- Clamps the end of a thin leaf spring to its seat in a small measuring instrument. Three joints use it.
- Leaves: 8 mm wide, 0.15 or 0.3 mm thick. They must start to bend exactly at the seat's edge.
- Seats: each leaf rests on an area 4 mm long and 8 wide. Datum is the middle of that area, with two M1.6 threads at 2 mm either side of it across the width.
- Screws: 4 mm long under a 3 mm head that is 1.6 high. At least 2.5 mm of thread must engage.
- Worst load: a bending moment of 22 N mm from the thicker leaf.
- Two of the joints face the work, with the leaf's underside 4.7 mm above it.
- Yearly need: 6,000, in workshop air with oil and dust.

Screw heads alone would press the leaf at two spots and let it lift between them. A plate spreads the force over the whole seat, so it matches the seat at 8 x 4 mm, and its straight edge fixes where the leaf begins to bend.

It is laser cut from 1 mm stainless 304 sheet: a flat outline that needs no die and doesn't rust in workshop air.

At the seat's edge the leaf's moment is a force of 22 / 2 = 11 N, 2 mm from the screws. The weakest section runs through both holes, where 8 - 2 x 1.9 = 4.2 mm of width is left. The stress there is 22 / (4.2 x 1² / 6) = 31 MPa, so the plate stays flat.

With the 0.3 mm leaf, 1 mm leaves 4 - 1.3 = 2.7 mm of thread. A 1.5 mm plate would leave only 2.2. The 1.9 mm holes clear the screws, and the corners are rounded to 0.5 mm.

The part in build123d (millimetres):

```python
"""Clamp plate."""

from build123d import *

LEAF_W, LEAF_HOLES, LEAF_HOLE, CLAMP_L, CLAMP_T, CORNER_R = 8, (-2, 2), 1.9, 4, 1, 0.5
STAND = (Align.CENTER, Align.CENTER, Align.MIN)


def holes(d, depth, places, way=(0, 0, -1)):
    with Locations(*[Plane(place, z_dir=way) for place in places]):
        Cylinder(d / 2, depth, align=STAND, mode=Mode.SUBTRACT)


length = CLAMP_L
thickness = CLAMP_T
rows = [0]

with BuildPart() as piece:
    with BuildSketch():
        with Locations(((length - CLAMP_L) / 2, 0)):
            RectangleRounded(length, LEAF_W, CORNER_R)
    extrude(amount=thickness)
    holes(LEAF_HOLE, thickness, [(x, y, thickness) for x in rows for y in LEAF_HOLES])

result = piece.part
```
